The navigation sensor on top of a driverless truck gives off 6.5 W and needs a base that both cools it and stands it on rubber mounts. From the centre, its foot reaches 31 mm each way and takes four M3 screws from below at (±26, ±10). Four rubber mounts, 12 mm across and 16 high, stand at (±37, ±24) and take M4 screws from above. Between them, the plate below has an opening of 50 × 94 mm. This plate is 9.5 mm thick and lies on a sheet lid, which closes the opening from below but for the hole of the sensor's lead, so air comes to the base only from the sides. The base works in still indoor air of up to 40 °C, and 300 are made a year.

Heat has to leave downward, since the sensor covers most of the top. Straight fins suit an extrusion, so the base is sawn from a finned 6061 section, its corners are milled round and its holes drilled.

Nine fins, 2 mm thick and 12 high on a 5 mm pitch, add about 13,400 mm² of side faces to a bare underside of 5,400 mm². They end 4 mm above the plate below and take up 42 mm, inside its opening. The M3 heads fit beside them. The temperature that the sensor reaches is to be tested.

The base is 6 mm thick and 88 × 62 mm. That width puts the M4 heads outside the sensor's foot, so the sensor comes off together with its base.

The model, in CadQuery:

```python
"""Heat sink."""

import cadquery as cq

CLEAR = {3: 3.4, 4: 4.5, 5: 5.5, 6: 6.6, 8: 9, 10: 11, 12: 13.5}  # clearance holes
DAMPERS = (74, 48)
SINK, SINK_R, FINS = (88, 62, 6), 6, (9, 5, 2, 12)  # fins: count, pitch, thickness, height
LIDAR_SCREWS = (52, 20)

count, pitch, thick, high = FINS
fins = cq.Workplane("XY").rarray(pitch, 1, count, 1).rect(thick, SINK[1]).extrude(-high)

sink = (
    cq.Workplane("XY")
    .rect(SINK[0], SINK[1])
    .extrude(SINK[2])
    .edges("|Z")
    .fillet(SINK_R)
    .union(fins)
)
sink = (
    sink.copyWorkplane(cq.Workplane("XY", origin=(0, 0, SINK[2])))
    .rarray(*DAMPERS, 2, 2)
    .hole(CLEAR[4], SINK[2])
)
sink = (
    sink.copyWorkplane(cq.Workplane("XY", origin=(0, 0, SINK[2])))
    .rarray(*LIDAR_SCREWS, 2, 2)
    .hole(CLEAR[3], SINK[2])
)

result = sink
```
